- Four of these steady a 1.25 kg drone in flight and are the legs it stands on: 12 a year.
- Datum: radius from the body's axis, stations in mm aft of the nose tip. The four stand 90 degrees apart.
- The tail's skin: radius 41 at station 317, 37.8 at 334, 32.6 at 351, 28.2 at 362. Its closed end is at 372 and must stay at least 10 off the ground. The root may go 5 under the skin, between stations 312 and 366.
- Centre of mass: on the axis at station 209. It must not tip on a 10 degree slope.
- Room: out to radius 80 and aft to station 395.
- Loads at the foot: 37 N along the axis, or 12.3 N sideways.
- Firm ground, sun, airflow of 50 m/s.

Standing safely sets the span. The flat foot at station 384 runs from radius 56 to 64.4, so the line between two feet passes 45.5 from the axis. With the mass 175 above, tipping starts at about 14.5 degrees. The tail's end clears the ground by 12.

The sideways load sets the thickness. It acts about 41 from the root, and 504 N mm on a section 50 x 2.5 gives 10 MPa. Phenolic laminate carries that easily and costs less than carbon plate.

A flat outline suits routing from plate, with no tooling for 12 a year. The root follows the cone and is sunk 5, which gives glue area on both faces. The leading edge sweeps back from station 314 at the skin to 354 at the tip. All edges are rounded to 1 mm on both faces for the airflow, and the outer corners to 3 mm.

The part in CadQuery (millimetres):

```python
"""Fin."""

import cadquery as cq

BODY_R = 42
BODY_END, TAIL_END = 302, 372  # stations of the joints
TAIL_ROWS = [(BODY_R, BODY_END), (41, 317), (37.8, 334), (32.6, 351), (28.2, 362), (23.3, TAIL_END)]
TAIL_SLOPE = -0.52  # of the skin at its end
FIN_R, FIN_T, FIN_EDGE = 71, 2.5, 1
FIN_ROOT, FIN_TIP = (314, 364), (354, 384)  # leading and trailing stations
FIN_FOOT = (67, 55)  # radii of the foot that the craft stands on, nearly at the full span
FIN_CORNER = 3
FIN_SINK = 5


def tail_section():
    outline = (
        cq.Workplane("XY")
        .spline(TAIL_ROWS, tangents=[(0, 1), (TAIL_SLOPE, 1)])
        .lineTo(0, TAIL_END)
        .lineTo(0, BODY_END)
        .close()
    )
    return cq.Face.makeFromWires(outline.val())


def skin_radius(station):
    ray = cq.Edge.makeLine(cq.Vector(0, station, 0), cq.Vector(2 * BODY_R, station, 0))
    return round(sum(edge.Length() for edge in ray.intersect(tail_section()).Edges()), 2)


def fin_blank():
    """Radius along X, station along Y. The root follows the tail cone, sunk in its groove."""
    front, rear, heel = FIN_ROOT[0], FIN_ROOT[1], FIN_TIP[1]
    root = [(skin_radius(z) - FIN_SINK, z) for z in (rear, (front + rear) / 2, front)]
    return (
        cq.Workplane("XY", origin=(0, 0, -FIN_T / 2))
        .moveTo(*root[-1])
        .lineTo(skin_radius(front), front)
        .lineTo(FIN_R, FIN_TIP[0])
        .lineTo(FIN_FOOT[0], heel)
        .lineTo(FIN_FOOT[1], heel)
        .lineTo(*root[0])
        .threePointArc(root[1], root[2])
        .close()
        .extrude(FIN_T)
    )


fin = fin_blank()
fin = fin.edges("|Z").filter(lambda e: e.Center().x > BODY_R).fillet(FIN_CORNER)
fin = fin.edges("|Z").filter(lambda e: e.Center().x < BODY_R).fillet(1.5 * FIN_EDGE)
fin = fin.faces("|Z").edges().fillet(FIN_EDGE)

result = fin
```
